- Upper end of a closed spring cylinder that helps to lift a robot's arm. The whole cylinder hangs from it.
- Datum: the upper pin's axis, measured downward.
- Above: a steel eye with an M20 thread. Its foot, 80 × 40 mm, ends at 66 mm.
- Below: a steel tube, Ø216 outside, Ø206 inside, that begins at 76 mm.
- Inside: a piston, its top at 110 mm at the shortest length, with vent holes out to radius 53.
- Pull: 14.5 kN, changing with every arm stroke.
- While the unit is hung or removed, it must be possible to hold the piston down from outside against 4.8 kN.
- 300 a year; never opened in service.

The head is a round plate that takes a pull in its middle and passes it to the tube's rim. I turn it from S355, which welds well. Since the unit is never opened, a seam round the tube replaces a flange and its screws.

It is 20 mm thick. The upper 3 mm match the tube's Ø216, and the next 5 mm are a bevel for the weld. The lower 12 mm are a 205.7 mm spigot that centres the tube and backs the weld. For a plate resting on its rim, 14.5 kN at the edge of the hole gives about 115 MPa there. The tube's ring of 3,300 mm² sees only 4 MPa of plain pull. But the head dishes under load and bends the tube's wall at the seam, which adds about 34 MPa on the inside, at the seam's root. Between 4.8 and 14.5 kN, some 26 MPa of that come and go with each stroke.

A seam fused through the whole 5 mm wall bears this, but it needs a groove. If a square shoulder met the tube's end, with only 0.6 mm off the edge, a seam from outside would leave the root unfused, and it could crack there. So the shoulder is a bevel of about 45°, from 74 mm at the spigot to 69 mm at the rim. The tube begins at 76 mm, which leaves a 2 mm gap at the root, and the seam can fuse tube, head and spigot. No shoulder stops the tube, and the springs, already inside, push the head up with about 4 kN. So the welding fixture is a press with a stop, which holds this gap until the whole seam is welded.

An M20 screw comes up through a Ø22 hole into the eye. Two M12 threads stand 66 mm either side of the middle, clear of the eye's foot and outside the piston's vents. Screws through them hold the piston down.

The model, in CadQuery:

```python
"""Balancer head. The upper pin's axis lies at z = 0 and Z points up, so depths below the pin are negative."""

import cadquery as cq

CLEAR = {3: 3.4, 4: 4.5, 5: 5.5, 6: 6.6, 8: 9, 10: 11, 12: 13.5, 16: 17.5, 20: 22}

SHELL_D = 216
SHELL_WALL = 5
SHELL_Z = (-750, -76)
EYE_FOOT = 66
SHELL_BORE = SHELL_D - 2 * SHELL_WALL
JACK_HOLES = [(-66, 0), (66, 0)]
WELD_GAP = 2  # at the seam's root, between the tube's end and the bevel
BEVEL = (SHELL_Z[1] + WELD_GAP, SHELL_Z[1] + WELD_GAP + SHELL_WALL)  # from the spigot to the rim, at about 45 degrees

spigot_r = (SHELL_BORE - 0.3) / 2
rim_r = SHELL_D / 2
bore_r = CLEAR[20] / 2

blank = (
    cq.Workplane("XZ")
    .polyline([
        (bore_r, -86),
        (spigot_r, -86),
        (spigot_r, BEVEL[0]),
        (rim_r, BEVEL[1]),
        (rim_r, -EYE_FOOT),
        (bore_r, -EYE_FOOT),
    ])
    .close()
    .revolve(360, (0, 0), (0, 1))
    .faces("<Z or >Z")
    .edges()
    .chamfer(0.6)
)

# jacking screws
result = (
    blank.faces(">Z")
    .workplane(origin=(0, 0, 0))
    .pushPoints(JACK_HOLES)
    .hole(12)
)
```
